On a six-rotor drone, this part stands between two frame plates and holds an arm's root, a tube with a seat 28.44 mm in diameter and 24 mm long, which must not turn or slide but must be replaceable; a 2.53 mm hole in its top marks the seat's middle. Measured from there, the lower plate is 38.5 mm down and the upper 32.5 mm up; both have screw holes 4.5 mm to each side and 8 mm fore and aft along the tube, for M4 below and M3 above, and the lower has reamed 3.03 mm holes 5 mm to each side. The arm brings 18 N m in flight, and at four of the six places a leg bolted underneath brings 109 N m in a hard landing, which the plates can take as pull and push; 600 are needed a year.

The tube has to be gripped and still come out, so the block is a slit clamp. The bore is 28.5 mm, the slit 1 mm, and two M3 screws in a side ear close it. An M4 dog-point screw from above enters the tube's hole and stops it turning or sliding.

I mill it from 6061, with the whole profile cut along the bore. The foot is 8 mm thick for the M4 threads and dowels, the head 5.5 mm for the M3 threads.

The leg's moment decides the walls. It reaches the upper plate as about 1,500 N. Near the bottom of the lower window, 60 mm below that plate, two walls of 2.5 x 24 mm see 1,500 x 60 / 480 = 188 MPa, against a yield of 275. They sweep into the ring with a 30 mm radius to avoid a notch. Corner peaks will be higher, so a drop test is needed. Above the bore the lever is short, and 1.5 mm walls do.

CAD program (build123d, mm):

```python
"""Arm block. A slit clamp for the socket. Lies as it is milled: the bore along z, y up."""

from build123d import *

ARM_Z = 336
M3_CLEAR = 3.4
DOWEL_PRESS = 2.98
TAP_DRILL = {2.5: 2.05, 3: 2.5, 4: 3.3, 8: 6.8}
PLATE_T = 1.5
UNDER_Z = 296
BAY_H = 71
FLOOR_Z = UNDER_Z + PLATE_T
DECK_Z = FLOOR_Z + BAY_H
BLOCK_L, BLOCK_W, BLOCK_RING, BLOCK_BORE, BLOCK_THREAD = 24, 18, 33.5, 28.5, 11
BLOCK_LOW, BLOCK_HIGH = FLOOR_Z - ARM_Z, DECK_Z - ARM_Z
BLOCK_HOLES = [(u, v) for u in (-8, 8) for v in (-4.5, 4.5)]  # M4 from below, M3 from above
BLOCK_DOWELS = [(0, -5), (0, 5)]
BLOCK_WINDOWS = [(BLOCK_LOW + 8, -16.5, 13), (19, BLOCK_HIGH - 5.5, 15)]  # from, to, width: the lower walls pass a leg's moment up to the deck
BLOCK_FILLET, BLOCK_HAUNCH = 3.5, 30  # the lower walls sweep into the ring, where that moment would find a notch
EAR_OUT, EAR_LOW, EAR_HIGH, CLAMP_SLIT, CLAMP_SCREWS = 22, -7, 9, 1, [(18.6, u) for u in (-6, 6)]
MAX_Z = (Align.CENTER, Align.CENTER, Align.MAX)
Y = Vector(0, 1, 0)


def facing(point, way):
    """A place whose z looks along the way."""
    return Plane(origin=point, z_dir=way).location


def outline(points, radius=0, plane=Plane.XY):
    """A polygon with rounded corners; a corner's third number is its own radius."""
    with BuildSketch() as shape:
        Polygon(*[p[:2] for p in points], align=None)
        for p in points:
            if r := (p[2] if len(p) > 2 else radius):
                fillet(shape.vertices().sort_by_distance((*p[:2], 0))[0], r)
    face = shape.face()
    return plane * (face if face.normal_at().Z > 0 else -face)


def tapped(places, d, depth, drilled=0):
    """Threads that run down from the places, and the tap drill's run beyond them."""
    with Locations(*places):
        Cylinder(d / 2, depth, align=MAX_Z, mode=Mode.SUBTRACT)
        if drilled:
            Cylinder(TAP_DRILL[d] / 2, drilled, align=MAX_Z, mode=Mode.SUBTRACT)


def bored(places, d, depth):
    with Locations(*places):
        Cylinder(d / 2, depth, align=MAX_Z, mode=Mode.SUBTRACT)


BLOCK_FEET = [facing((v, BLOCK_LOW, u), -Y) for u, v in BLOCK_HOLES]
BLOCK_HEADS = [facing((v, BLOCK_HIGH, u), Y) for u, v in BLOCK_HOLES]
BLOCK_PINS = [facing((v, BLOCK_LOW, u), -Y) for u, v in BLOCK_DOWELS]
BLOCK_CLAMPS = [facing((v, EAR_HIGH, u), Y) for v, u in CLAMP_SCREWS]


def block_profile():
    with BuildSketch() as profile:
        Circle(BLOCK_RING / 2)
        with Locations((0, (BLOCK_LOW + BLOCK_HIGH) / 2)):
            Rectangle(BLOCK_W, BAY_H)
        add(outline([(0, EAR_LOW), (EAR_OUT, EAR_LOW, 1), (EAR_OUT, EAR_HIGH, 0.5), (0, EAR_HIGH)]))
        corners = [v for v in profile.vertices().sort_by(Axis.Y) if abs(Vector(v).length - BLOCK_RING / 2) < 0.01 and abs(v.Y) > 1]
        fillet(corners[2:], BLOCK_FILLET)
        fillet([profile.vertices().sort_by_distance(v)[0] for v in corners[:2]], BLOCK_HAUNCH)
    return profile.sketch


with BuildPart() as block:
    with BuildSketch():
        add(block_profile())
        Circle(BLOCK_BORE / 2, mode=Mode.SUBTRACT)
        for low, high, width in BLOCK_WINDOWS:
            with Locations((0, (low + high) / 2)):
                RectangleRounded(width, high - low, 3, mode=Mode.SUBTRACT)
    extrude(amount=BLOCK_L / 2, both=True)
    chamfer([e for e in block.edges().filter_by(GeomType.CIRCLE) if abs(e.radius - BLOCK_BORE / 2) < 0.01], 0.5)
    tapped(BLOCK_FEET, 4, BLOCK_THREAD, BLOCK_THREAD + 2)
    tapped(BLOCK_HEADS, 3, BLOCK_THREAD - 1)
    bored(BLOCK_PINS, DOWEL_PRESS, BLOCK_THREAD + 1)
    tapped([facing((0, BLOCK_HIGH, 0), Y)], 4, BLOCK_HIGH)
    tapped(BLOCK_CLAMPS, 3, EAR_HIGH - EAR_LOW + 2)
    bored(BLOCK_CLAMPS, M3_CLEAR, EAR_HIGH)
    Box(2 * EAR_OUT, CLAMP_SLIT, BLOCK_L, align=(Align.MIN, Align.CENTER, Align.CENTER), mode=Mode.SUBTRACT)

result = block.part
```
